- Needed: 1,000 a year, for a quadcopter whose four motors stand on this deck.
- Datum: centre, u to the nose, v left. Arms at 45, 135, 225 and 315° from u; r along an arm, s across it, anticlockwise.
- Motor at r = 180: base 28 mm across, M3 threads at ±8 along the arm and ±9.5 across, 3.5 mm deep at most, for screws 5 mm long. The shaft's end needs an 8 mm relief.
- Plugs pass through rubber linings: the motor's, 11.5 × 5.2, inboard of the motor; others, 11.3 × 3.4, at v = ±32.5.
- M3 posts below: u, v = ±25; r, s = (90, -12), (122, -12), (161, ±12), (140, 0). M2 struts: (151, ±12).
- A speed controller, 1.6 mm thick, stands on edge under each arm, r = 84 to 131, inner face at s = 13.2, and needs air. Tabs: 5.6 wide at r = 94.5, 7.6 at r = 118.5.
- Battery straps, 10 × 1.2, rise at u = ±44.2 and must come off sideways, without unthreading.
- On the lower plate, 25 mm below, a radio's two M2 screws, heads 4 mm across, must be reached through this deck: r, s = (112, 2) and (130, 2) on the 315° arm.
- Load: 8 N up at each motor; a crash should bend it, not crack it.

The motor hangs 19 mm beyond the last posts, so that is the section to check. The plug needs a 16 × 8 mm window at r = 155, which still passes it with a 0.5 mm lining. Beside the window and the post holes 18.7 mm of width remains. In 2 mm plate, 8 N × 19 mm gives 12 MPa, and the seat yields at about 180 N. Aluminium 6061-T6 then bends and doesn't split.

Two millimetres also suits the motor: a 5 mm screw enters 3 mm of the 3.5 allowed. The 32 mm arm tapers at 6° a side into a 29 mm round seat.

A 28 × 10 mm window at r = 119 lets air down to the speed controller, and open notches take its tabs. Each strap slot has a 2 mm way out to the deck's edge, with rounded lips, so the strap slides off sideways. All this is one outline with holes, so the plate is laser cut, brushed and anodised black.

The part in CadQuery (millimetres):

```python
"""Upper plate."""

import math
import cadquery as cq

ARM_ANGLES = (45, 135, 225, 315)  # anticlockwise from the nose
MOTOR_R = 180
PLATE_T = 2
ARM_W = 32
CENTRE_W = 104
ROOT_BLEND = 25
SEAT_D = 29
SEAT_TAPER = 6  # degrees, from the arm's edge to the motor seat
M3_CLEAR = 3.2
M2_CLEAR = 2.2
POST_S = 12
TIP_POSTS = [(161, POST_S), (161, -POST_S)]
BAY_POSTS = [(90, -POST_S), (122, -POST_S)]
STRUTS = [(151, POST_S), (151, -POST_S)]
STACK_PITCH = 50  # square of the centre posts, which carry the boards in the centre
STACK = [(a * STACK_PITCH / 2, b * STACK_PITCH / 2) for a, b in ((1, 1), (-1, 1), (-1, -1), (1, -1))]
ROOT_WINDOW = (66, 22, 10)  # r, length, width
AIR_WINDOW = (119, 28, 10)  # in the upper plate: air for the speed controller, and a way to the radio screws
PHASE_WINDOW = (155, 16, 8)  # along the arm; it passes the motor's plug
LEAD_SLOT = (32.5, 32, 6)  # v, length, width, for the signal leads
CENTRE_WINDOW = 30  # in the upper plate
LEG_R = 140
MOTOR_HOLES = [(8, 0), (-8, 0), (0, 9.5), (0, -9.5)]  # the 16 x 19 mm M3 cross of 22 mm motors
SHAFT_RELIEF = 8
BOARD_T = 1.6
ESC_R = 107.5
ESC_L = 47
ESC_TABS = [(-13, 6), (11, 8)]  # place and width; they lie in open notches of both plates
NOTCH_CORNER = 1.6
NOTCH_LIP = 1
SPREADER = (19, 21, 1.5)
PAD_T = 0.5
SPREADER_PROUD = 0.8  # past the plates, so that the tie presses the board into its notches
ESC_S = ARM_W / 2 + SPREADER_PROUD - SPREADER[2] - PAD_T  # back of the board
BATTERY = (90, 43, 22)  # the bay leaves it 2 above and 1.5 across, for its tolerance and for swelling
STRAP_T = 1.2
STRAP_WRAP = 2  # how far the battery's ends stand out into the straps, which clamp it between them
STRAP_BAR = BATTERY[0] / 2 + STRAP_T - STRAP_WRAP  # u at which the straps bear in their slots
STRAP_SLOT = (13, 2)  # length and width
STRAP_MOUTH = 9  # v at which the upper slots open to the edge, so that a strap slips out sideways


def turned(points, angle):
    """Points of a plan, turned about the origin."""
    c, s = math.cos(math.radians(angle)), math.sin(math.radians(angle))
    return [(x * c - y * s, x * s + y * c) for x, y in points]


def on_arms(points):
    """Points of one arm, repeated on all four, in centre sizes."""
    return [p for angle in ARM_ANGLES for p in turned(points, angle)]


def cross_outline(arm):
    """Four arms, notched for their speed controllers and blended into the square centre."""
    notched = arm
    for x, width in ESC_TABS:
        notch = (
            cq.Workplane("XY")
            .center(ESC_R + x, ESC_S - BOARD_T + ARM_W / 2)
            .rect(width + 2 * NOTCH_CORNER, ARM_W)
            .extrude(PLATE_T)
            .edges("|Z")
            .fillet(NOTCH_CORNER)
        )
        notched = notched.cut(notch)
    notched = (
        notched.edges("|Z")
        .filter(lambda e: abs(e.Center().x - ESC_R) < ESC_L / 2 and e.Center().y > ARM_W / 2 - 0.01)
        .fillet(NOTCH_LIP)
    )
    cross = cq.Workplane("XY").rect(CENTRE_W, CENTRE_W).extrude(PLATE_T)
    for angle in ARM_ANGLES:
        cross = cross.union(notched.rotate((0, 0, 0), (0, 0, 1), angle))
    return (
        cross.edges("|Z")
        .filter(lambda e: math.hypot(e.Center().x, e.Center().y) < 0.75 * CENTRE_W)
        .fillet(ROOT_BLEND)
    )


def shared_openings():
    """Windows and slots that both plates have."""
    strap_u = STRAP_BAR - STRAP_SLOT[1] / 2
    return (
        cq.Workplane("XY")
        .polarArray(ROOT_WINDOW[0], ARM_ANGLES[0], 360, 4)
        .slot2D(*ROOT_WINDOW[1:])
        .pushPoints([(0, LEAD_SLOT[0]), (0, -LEAD_SLOT[0])])
        .slot2D(*LEAD_SLOT[1:])
        .pushPoints([(strap_u, 0), (-strap_u, 0)])
        .slot2D(*STRAP_SLOT, 90)
        .extrude(PLATE_T)
    )


def strap_mouth():
    """The way from a strap's slot to the plate's edge."""
    width = STRAP_SLOT[1]
    end = CENTRE_W / 2 + width
    return (
        cq.Workplane("XY")
        .moveTo(STRAP_BAR - width, 0)
        .lineTo(STRAP_BAR, 0)
        .lineTo(STRAP_BAR, STRAP_MOUTH)
        .lineTo(end, STRAP_MOUTH)
        .lineTo(end, STRAP_MOUTH + width)
        .lineTo(STRAP_BAR - width, STRAP_MOUTH + width)
        .close()
        .extrude(PLATE_T)
        .edges("|Z")
        .filter(lambda e: e.Center().y > 1 and e.Center().x < CENTRE_W / 2)
        .fillet(width / 2)
    )


POST_PLACES = on_arms(TIP_POSTS) + on_arms(BAY_POSTS) + STACK
LEG_PLACES = on_arms([(LEG_R, 0)])

taper = math.radians(SEAT_TAPER)
touch = (MOTOR_R + SEAT_D / 2 * math.sin(taper), SEAT_D / 2 * math.cos(taper))
shoulder = touch[0] - (ARM_W / 2 - touch[1]) / math.tan(taper)
arm = (
    cq.Workplane("XY")
    .moveTo(*touch)
    .lineTo(shoulder, ARM_W / 2)
    .lineTo(0, ARM_W / 2)
    .lineTo(0, -ARM_W / 2)
    .lineTo(shoulder, -ARM_W / 2)
    .lineTo(touch[0], -touch[1])
    .threePointArc((MOTOR_R + SEAT_D / 2, 0), touch)
    .close()
    .extrude(PLATE_T)
)

mouth = strap_mouth()
plate = (
    cross_outline(arm)
    .cut(shared_openings())
    .cut(mouth)
    .cut(mouth.rotate((0, 0, 0), (0, 0, 1), 180))
)
plate = (
    plate.edges("|Z")
    .filter(
        lambda e: abs(abs(e.Center().x) - CENTRE_W / 2) < 0.01
        and abs(e.Center().y) < STRAP_MOUTH + STRAP_SLOT[1] + 0.01
    )
    .fillet(NOTCH_LIP)
)
plate = (
    plate.faces(">Z")
    .workplane(origin=(0, 0, 0))
    .circle(CENTRE_WINDOW / 2)
    .polarArray(AIR_WINDOW[0], ARM_ANGLES[0], 360, 4)
    .slot2D(*AIR_WINDOW[1:])
    .polarArray(PHASE_WINDOW[0], ARM_ANGLES[0], 360, 4)
    .slot2D(*PHASE_WINDOW[1:])
    .polarArray(MOTOR_R, ARM_ANGLES[0], 360, 4)
    .circle(SHAFT_RELIEF / 2)
    .cutThruAll()
    .pushPoints(POST_PLACES + LEG_PLACES + on_arms([(MOTOR_R + x, y) for x, y in MOTOR_HOLES]))
    .circle(M3_CLEAR / 2)
    .cutThruAll()
    .pushPoints(on_arms(STRUTS))
    .circle(M2_CLEAR / 2)
    .cutThruAll()
)

result = plate
```
